A compressor's oil separator vessel needs an upper end. Datum: the weld seam with the shell, on the vessel's axis; z up.

- Shell: 273 mm outside, 4 mm wall, butt welded.
- Neck: a thick welded pad with a 70 mm bore, which carries valves and filters. Its underside is hollow. The rim, 128 mm across, must touch the head at z = 62; from there the hollow rises as a cone to z = 66.9 at 88 mm and is flat further in.
- A pressure sensor's boss, 22 mm in diameter, stands upright through the head, 81 mm from the axis.
- Pressure 10 bar, 11.5 at most, with a pressure cycle at every stop.
- Hot oil mist inside.
- The Pressure Equipment Directive applies.
- 800 a year.

A flat plate would have to be far thicker than the shell, so the head is dished. It is of P355, a pressure vessel steel, and 4 mm thick like the shell, which gives an even butt weld.

At 800 a year I have it spun from a round blank over a former; a press tool would cost more than it saves. The crown has an outside radius of 277 mm and the knuckle 32. A straight skirt of 14 mm keeps the seam away from the knuckle.

For such a head p R M / 2t, with M = 1.53, gives 1.15 × 273 × 1.53 / 8 = 60 MPa. Round the openings I expect up to 140, still to be tested.

The crown passes z = 62 at the neck's rim. A narrow flat round the 70 mm hole, 76 mm across, meets the hollow's floor. The sensor boss gets a 22 mm hole, cut upright.

The model, in FreeCAD:

```python
"""Vessel top head."""

import math
import FreeCAD as App
import Part
from FreeCAD import Vector

UP = Vector(0, 0, 1)
CENTRE = (0, 0)


def polar(radius, degrees, centre=CENTRE):
    return centre[0] + radius * math.cos(math.radians(degrees)), centre[1] + radius * math.sin(math.radians(degrees))


G14 = (13.16, 1.337)
G12 = (20.96, 1.814)
G1 = (33.25, 2.309)
VESSEL_D = 273
VESSEL_WALL = 4
VESSEL_R = VESSEL_D / 2
HEAD_H = 62
NECK_SEAT_R = 64
NECK_BORE = 70
CROWN_R, KNUCKLE_R, CROWN_FLAT = VESSEL_D + VESSEL_WALL, 32, 38  # outside radii of the heads, to DIN 28011, and of their flat
CROWN_Z = HEAD_H - math.sqrt(CROWN_R ** 2 - NECK_SEAT_R ** 2)  # the crown's centre, from the head's rim
HEAD_TOP = CROWN_Z + math.sqrt(CROWN_R ** 2 - CROWN_FLAT ** 2)
BOSSES = {"Inlet pipe": (50, 105, G1), "Filler boss": (45, 36, G1), "Small boss": (32, 20, G12), "Sensor boss": (22, 30, G14)}  # outside, length, port
VESSEL_TAP = polar(81, 10)


def bore(shape, centre, d, start, end):
    return shape.cut(Part.makeCylinder(d / 2, end - start, Vector(*centre, start), UP))


def dished_head(hole):
    """Skirt, knuckle and crown, with a flat round the hole. At 11.5 bar up to 140 MPa are expected round the openings, still to be tested."""
    turn = math.degrees(math.acos((VESSEL_R - KNUCKLE_R) / (CROWN_R - KNUCKLE_R)))
    _, skirt = polar(CROWN_R - KNUCKLE_R, turn, (0, CROWN_Z))

    def point(x, z):
        return Vector(x, 0, z)

    def line(start, end):
        return Part.LineSegment(point(*start), point(*end)).toShape()

    def arc(start, middle, end):
        return Part.Arc(point(*start), point(*middle), point(*end)).toShape()

    sides = []
    for t in (0, VESSEL_WALL):
        radius, top = CROWN_R - t, HEAD_TOP - t
        flat, knuckle = (math.sqrt(radius ** 2 - (top - CROWN_Z) ** 2), top), polar(radius, turn, (0, CROWN_Z))
        flat_turn = math.degrees(math.asin((top - CROWN_Z) / radius))
        crown_middle = polar(radius, (flat_turn + turn) / 2, (0, CROWN_Z))
        knuckle_middle = polar(KNUCKLE_R - t, turn / 2, (VESSEL_R - KNUCKLE_R, skirt))
        sides.append([
            line((hole / 2, top), flat),
            arc(flat, crown_middle, knuckle),
            arc(knuckle, knuckle_middle, (VESSEL_R - t, skirt)),
            line((VESSEL_R - t, skirt), (VESSEL_R - t, 0)),
        ])
    outside, inside = sides
    hole_edge = line((hole / 2, HEAD_TOP), (hole / 2, HEAD_TOP - VESSEL_WALL))
    rim = line((VESSEL_R, 0), (VESSEL_R - VESSEL_WALL, 0))
    wall = Part.Face(Part.Wire(outside + [rim] + inside[::-1] + [hole_edge]))
    return wall.revolve(Vector(0, 0, 0), UP, 360)


head = dished_head(NECK_BORE)
head = bore(head, VESSEL_TAP, BOSSES["Sensor boss"][0], 0, HEAD_H)

result = head
Part.show(result)
```
